- Carries a track's toothed drive pulley and joins it to a gearmotor.
- Datum: outer face of the chassis wall, z outward along the axis.
- Gearmotor shaft: 15 mm diameter, ending at z 32.5, with a 5 mm key from z 5 to 30. The motor's pilot stands out to z 0.5.
- Pulley: hub from z 60.5 to 105.5, bore 15 mm, keyway for a 5 × 5 × 32 key.
- Outer bearing: bore 12 mm, inner ring from z 110 to 125.5, pressed on at the bench.
- Torque 8.1 N m, 10.7 N m peak, at 100 rpm. The belt pulls sideways on the pulley with up to 450 N.
- The pulley must come off for repair.
- Wet and gritty.
- 400 a year.

Wet grit and 400 pieces a year point to 303 stainless, turned from bar with milled key slots. The shaft is 127 mm long and steps down outward, so everything slides on from one end.

The inner end is a 25 mm socket bored 15 mm, slotted for the motor's key, with an M5 set screw opposite. The bore ends at z 34, 1.5 mm past the motor shaft. A 20 mm shoulder locates the pulley on a 14.97 mm seat, and a clip in a groove holds it. The bearing ring is pressed on 12.01 mm against a step at z 110, with a circlip outside.

The pulley's keyseat is 3 mm deep. Taking only the 12 mm core left there, peak torsion is 16 × 10,700 / (π × 12³) = 32 MPa. The belt's pull adds about 317 N × 35 mm = 11 N m of bending, or 65 MPa.

CAD program (CadQuery, mm):

```python
"""Drive shaft."""

import math
import cadquery as cq

SHEET = 2
EDGE = 0.5
M5 = 0.01
CLIP_PLAY = 0.1
WEB_Y = 325
WEB_IN = WEB_Y - SHEET
TUB_Y = 196.5
TRACK_Y = 279.5
HUB_W = 45
SHAFT_D = 15
KEY_W = 5
KEY_L = 32
KEYSEAT = 3
FLANGE_H = 16.5
HUB_IN, HUB_OUT = TRACK_Y - HUB_W / 2 - TUB_Y, TRACK_Y + HUB_W / 2 - TUB_Y
SOCKET_START, SOCKET_DEPTH, SOCKET_SLOT, SET_SCREW_Z = 2, 32, 30, 18
DRIVE_SHAFT = [(25, 41), (20, HUB_IN), (SHAFT_D - 0.03, WEB_IN - FLANGE_H - TUB_Y), (12 + M5, WEB_Y + 0.5 - TUB_Y)]
CLIP_D = 12
CLIP_GROOVE = 1.35
CLIP_Z = HUB_OUT + 2 * CLIP_PLAY
CIRCLIP_D, CIRCLIP_W, CIRCLIP_Z = 11.5, 1.1, WEB_IN - 1 + CLIP_PLAY - TUB_Y  # DIN 471


def turned(points):
    return cq.Workplane("XZ").polyline(points).close().revolve(360, (0, 0, 0), (0, 1, 0))


def shaft_line(start, steps, edge=EDGE):
    """(radius, z) along a stepped shaft that begins at z = start, its outside corners chamfered."""
    points = []
    radii = [0, *(d / 2 for d, _ in steps), 0]
    for z, a, b in zip([start, *(z for _, z in steps)], radii, radii[1:]):
        points += [(a, z), (b - edge, z), (b, z + edge)] if b > a else [(a, z - edge), (a - edge, z), (b, z)]
    return points


def bore(mouth, d, depth, edge=EDGE):
    """A drilled bore going up from its mouth, with a lead-in there."""
    r = d / 2
    tip = depth + r * math.tan(math.radians(20))
    return turned([(0, mouth), (r + edge, mouth), (r, mouth + edge), (r, mouth + depth), (0, mouth + tip)])


def groove(d, z, width):
    return (
        cq.Workplane("XZ")
        .moveTo(d / 2 + 3, z + width / 2)
        .rect(6, width)
        .revolve(360, (0, 0, 0), (0, 1, 0))
    )


def keyseat(radius, width, length, z, height):
    """A round-ended seat on the +x side of a shaft, its floor at that radius."""
    return cq.Workplane("YZ", origin=(radius, 0, z)).slot2D(length, width, 90).extrude(height)


result = (
    turned(shaft_line(SOCKET_START, DRIVE_SHAFT))
    .cut(bore(SOCKET_START, SHAFT_D, SOCKET_DEPTH))
    .cut(groove(CLIP_D, CLIP_Z, CLIP_GROOVE))
    .cut(groove(CIRCLIP_D, CIRCLIP_Z, CIRCLIP_W))
    .cut(keyseat(SHAFT_D / 2 - KEYSEAT, KEY_W, KEY_L, TRACK_Y - TUB_Y, 5))
    .cut(keyseat(SHAFT_D / 2 - 1, KEY_W, 2 * SOCKET_SLOT, SOCKET_START, 8))  # for the gearmotor's key
    .cut(cq.Workplane("YZ", origin=(0, 0, SET_SCREW_Z)).circle(5 / 2).extrude(-15))
)
```
